- Outer tube of a robotic hand's forearm. It joins base to wrist and covers the drives. Heights are from the base's underside; x is across, y front to back.
- Base: oval 100 x 72 mm, top face at 6. Its oval spigot, 87.7 x 59.7, rises to 9. Four lugs, 9 x 8, at x ±30.2, y ±19.2, rise to 21.5, with M4 threads facing front and back at height 17.5.
- Wrist: an oval bulkhead, 81.9 x 53.9, from 138.5 up. Its ears have M4 threads facing sideways at 124.5. A ring, 85.4 x 57.4 outside, sits at 140.
- The tube slides on from below over drives with corners at (±40.4, ±3.5), (±37.5, ±10.5) and (±30.2, ±17.5).
- Back: M8 panel socket at height 17.5, held by its own M8 x 1 thread, 6 long, in the tube's wall. Front: light window 8.2 x 1.7 at 130.5.
- Load: 60 N to the front or back at height 360.
- Dry laboratory, in full view; 200 a year.

The tube has to locate two ovals of different size and carry the hand's load between them. I mill it from extruded oval 6061 tube, then polish and anodise it.

The bore is 87.8 x 59.8 mm at the base and 82 x 54 from height 104 up, which leaves 0.05 mm a side on spigot and bulkhead. Chamfered mouths lead both in. Outside, it tapers from 100 x 72 to 85.8 x 57.8, to meet base and ring. Two wider steps in the bore take out metal where the taper would leave a thick wall.

The thinnest plain wall is about 1.7 mm, just below height 104. There the load gives 60 x 256 = 15.4 N m, and on a section of about 6,800 mm³ that is 2.3 MPa.

Pockets inside receive the lugs. The front and back counterbores leave 2.3 mm of metal at each screw, thinning to 1.5 mm at the edge of the seat nearest the tube's middle, where the bore cuts deeper than the pocket. The side screws are countersunk, and the socket has a flat seat and a hole tapped M8 x 1, drawn plain at 8 mm.

The model, in CadQuery:

```python
"""Forearm shell."""

import cadquery as cq

CLEAR = {2: 2.2, 2.5: 2.7, 3: 3.4, 4: 4.5, 6: 6.6}
SUNK_HEAD = 2.24  # ISO 10642 head, in screw diameters
FIT = 0.05
MOUTH = 0.6
OVAL = 14
BASE_T = 6
SHELL_TOP = 140
SHELL_ROWS = [(BASE_T, 50), (40, 48.5), (75, 46.9), (105, 45.6), (125, 44.4), (SHELL_TOP, 42.9)]
NECK_BORE, NECK_FROM, SHELL_BORE, SHELL_RELIEFS = 41, 104, 43.9, [(26, 50, 46), (50, 74, 45)]
GROOVES, GROOVE_H, GROOVE_FLOORS = (133, 136.6), 1.5, (43.1, 42.7)
LIGHT = (8.5, 2, 3)
LIGHT_R = 0.85
LIGHT_Z = 130.5
LOW_SCREW_X, LOW_SCREW_Y, LOW_SCREW_Z, LOW_SEAT_D = 30.2, 25.6, 17.5, 8.5
TOP_SCREW_X, TOP_SCREW_Z, TOP_SCREW_SINK = 43.9, 124.5, 1
INLET_Z = 17.5
INLET_Y = 34.8
INLET_SEAT_D = 12.7
BASE_LUG = (9, 8)
BASE_LUG_R = 2.5
BASE_LUG_Y = 19.2
BASE_LUG_TOP = 21.5
BASE_LUG_PLAY = 0.3
X = cq.Vector(1, 0, 0)
Y = cq.Vector(0, 1, 0)


def hole(at, along, d, depth):
    return cq.Workplane(cq.Plane(origin=at, normal=along)).circle(d / 2).extrude(depth)


def countersunk(at, along, d, depth, sunk=0):
    """The seat of an ISO 10642 screw whose head ends at "at"."""
    head = cq.Solid.makeCone(
        SUNK_HEAD * d / 2 + sunk, d / 2, (SUNK_HEAD - 1) * d / 2 + sunk, at - along * sunk, along
    )
    return hole(at, along, CLEAR[d], depth).union(cq.Workplane(obj=head))


def oval(z, half):
    return cq.Workplane("XY", origin=(0, 0, z)).ellipse(half, half - OVAL)


def oval_loft(rows):
    return cq.Workplane(obj=cq.Solid.makeLoft([oval(*row).val() for row in rows]))


LOW_SCREWS = [
    (cq.Vector(sx * LOW_SCREW_X, sy * LOW_SCREW_Y, LOW_SCREW_Z), Y * sy) for sy in (-1, 1) for sx in (-1, 1)
]
TOP_SCREWS = [(cq.Vector(s * TOP_SCREW_X, 0, TOP_SCREW_Z), X * s) for s in (-1, 1)]

shell = oval_loft(SHELL_ROWS)
for z, floor in zip(GROOVES, GROOVE_FLOORS):
    shell = shell.cut(oval(z, 50).extrude(GROOVE_H).cut(oval(z, floor).extrude(GROOVE_H)))
for low, high, half in [(BASE_T, NECK_FROM, SHELL_BORE), (NECK_FROM, SHELL_TOP, NECK_BORE), *SHELL_RELIEFS]:
    shell = shell.cut(oval(low, half).extrude(high - low))
for z, inward, half in ((BASE_T, 1, SHELL_BORE), (SHELL_TOP, -1, NECK_BORE)):
    shell = shell.cut(oval_loft([(z, half + MOUTH), (z + inward * 2 * MOUTH, half - MOUTH)]))

base_lugs = (
    cq.Workplane("XY", origin=(0, 0, BASE_T))
    .rarray(2 * LOW_SCREW_X, 2 * BASE_LUG_Y, 2, 2)
    .rect(BASE_LUG[0] + 2 * BASE_LUG_PLAY, BASE_LUG[1] + 2 * FIT)
    .extrude(BASE_LUG_TOP + BASE_LUG_PLAY - BASE_T)
    .edges("|Z")
    .fillet(BASE_LUG_R)
)
shell = shell.cut(base_lugs)

for at, out in LOW_SCREWS:
    shell = shell.cut(hole(at, out, LOW_SEAT_D, 10)).cut(hole(at, -out, CLEAR[4], 10))
for at, out in TOP_SCREWS:
    shell = shell.cut(countersunk(at, -out, 4, 5, sunk=TOP_SCREW_SINK))

light = (
    cq.Workplane("XZ", origin=(0, 0, LIGHT_Z))
    .rect(*LIGHT[:2])
    .extrude(40)
    .edges("|Y")
    .fillet(LIGHT_R)
)
shell = shell.cut(light)

inlet = cq.Vector(0, INLET_Y, INLET_Z)
shell = shell.cut(hole(inlet, Y, INLET_SEAT_D, 5)).cut(hole(inlet, -Y, 8, 10))

result = shell
```
